- A tile saw's body tilts on its base to set the depth of cut. This part is the bearing of that hinge.
- The body has a reamed aluminium eye, 7.0 mm in bore and 21.5 mm long.
- The eye sits between two upright steel ears, 2 mm thick, with 5.2 mm holes. The ears can be set to suit this part.
- An M5 screw and locknut go through ears and eye and are done up tight.
- The body must still swing freely through 37 degrees, with as little side tilt as possible, since the blade tilts with it.
- Load: up to 11 N·m trying to tip the eye sideways on its axis.
- Water and slurry reach the hinge.
- Quantity: 30,000 a year.

A tight screw and a free hinge conflict if the ears press on the eye. So the bush is 21.8 mm long, 0.3 mm more than the eye. The screw clamps the ears on to the bush, and the eye turns on it with a little end play.

The outside is 6.95 mm. That leaves 0.05 mm in the reamed bore, and over 21.5 mm the eye can tilt by only 0.13 degrees. The 5.1 mm bore is close on the M5 screw and leaves a wall of 0.9 mm.

The tipping moment presses on the two ends of the eye with about 11 / 0.0143 = 770 N each, so the bush is steel. Free-cutting 11SMnPb30 is turned from bar and faced to length, because the length sets the end play. Zinc plating protects it from the water.

The part in OpenSCAD (millimetres):

```openscad
// Hinge bush. The hinge screw clamps it between the ears, and the gear housing's reamed eye swings on it.

$fn = 96;

guard_back = 10.5;
hinge_y = 32;
hinge_bore = 7;
bush_d = hinge_bore - 0.05;
bush_bore = 5.1;
ear_gap = hinge_y - guard_back + 0.3;

eps = 0.01;

bore = bush_bore;
outside = bush_d;
thickness = ear_gap;

difference() {
    cylinder(d = outside, h = thickness);
    translate([0, 0, -eps])
        cylinder(d = bore, h = thickness + 2 * eps);
}
```
